A toothed belt pulls a sliding saddle along a machined floor. This part joins the belt's two ends to the saddle. Distances are from the belt's pitch line and the floor.

- Belt: round-tooth, 3 mm pitch, 15 mm wide, centred 5.5 mm above the floor. Its back lies 0.85 mm outside the pitch line; its teeth face inward.
- Below the belt the floor has a groove 3 mm deep.
- The returning run's teeth start 17.5 mm inward.
- Saddle: underside 28 mm above the floor, with two holes for M4, 5.5 mm inward and 10.5 mm each side of the middle.
- A separate flat plate presses on the belt's back. It has two holes for M3, 8 mm apart and 17 mm above the floor.
- Load: 126 N of drive, and up to 170 N on one belt end.
- Each belt end must come off without cutting.
- 900 a year.

The belt ends must be held by their teeth, since friction alone would creep. The block is 30 mm long, ten pitches, with a groove at its middle. The grooves at its two ends are cut open and hold no tooth against the pull, so nine whole ones are left: five for one belt end and four for the other. At 170 N on four teeth that is 42.5 N a tooth, or 2.4 N/mm² on a flank of 15 × 1.17 mm.

It is milled from 6061, with 2 mm grooves at 3 mm pitch. The lands between them stand 0.15 mm proud of the belt's free thickness, so the plate squeezes the belt as it closes. The toothed recess stops 14 mm above the floor; above it a flat face takes the plate and its two M3 threads.

The block reaches 2.5 mm into the groove, which covers the belt's lower edge and leaves 0.5 mm free. The drive acts 22.5 mm below the saddle and tries to tip the block. With the M4 threads 21 mm apart, the far screw takes 126 × 22.5 / 25.5 = 111 N.

CAD program (CadQuery, mm):

```python
"""Belt clamp."""

import math
import cadquery as cq

PITCH = {2: 0.4, 3: 0.5, 4: 0.7, 5: 0.8, 6: 1, 8: 1.25}
TAP_DRILL = {2: 1.6, 3: 2.5, 4: 3.3, 5: 4.2, 6: 5, 8: 6.8}
BELT_PITCH = 3
HTD_3M = (3, 0.85, 0.38, 1.17)
CLAMP_L = 30
CLAMP_LOW = -2.5
CLAMP_STEP = 14
BELT_SQUEEZE = 0.15
CLAMP_SCREW_X, CLAMP_SCREW_YS, JAW_SCREW_YS, JAW_SCREW_Z = 5.5, (-10.5, 10.5), (-4, 4), 17
RAIL_15 = (15, 15, 60, 4, 5.3, 28)
SADDLE_Z = RAIL_15[5]


def tap(m, depth):
    """A blind tapped hole with its drill tip, down from the origin."""
    r = TAP_DRILL[m] / 2
    drilled = depth + 2 * PITCH[m]
    tip = drilled + r / math.tan(math.radians(118 / 2))
    return (
        cq.Workplane("XZ")
        .polyline([(0, 0), (m / 2, 0), (m / 2, -depth), (r, -depth), (r, -drilled), (0, -tip)])
        .close()
        .revolve(360, (0, 0, 0), (0, 1, 0))
    )


height = SADDLE_Z

_, back, land, tooth = HTD_3M
width = back + 2 * CLAMP_SCREW_X
low_side = (False, True, False)

clamp = cq.Workplane("XY", origin=(-back, 0, CLAMP_LOW)).box(
    width, CLAMP_L, height - CLAMP_LOW, centered=low_side
)
clamp = clamp.cut(
    cq.Workplane("XY", origin=(-back, 0, CLAMP_LOW)).box(
        back + land - BELT_SQUEEZE, CLAMP_L, CLAMP_STEP - CLAMP_LOW, centered=low_side
    )
)

# HTD 3M
clamp = clamp.cut(
    cq.Workplane("XY", origin=(0, 0, CLAMP_LOW))
    .rarray(1, BELT_PITCH, 1, CLAMP_L // BELT_PITCH + 1)
    .box(land + tooth + 0.1, 2, CLAMP_STEP - CLAMP_LOW, centered=low_side)
)

for y in CLAMP_SCREW_YS:
    clamp = clamp.cut(tap(4, 10).translate((CLAMP_SCREW_X, y, height)))

clamp = clamp.cut(
    cq.Workplane("YZ", origin=(-back, 0, JAW_SCREW_Z))
    .pushPoints([(y, 0) for y in JAW_SCREW_YS])
    .circle(3 / 2)
    .extrude(width)
)

result = clamp
```
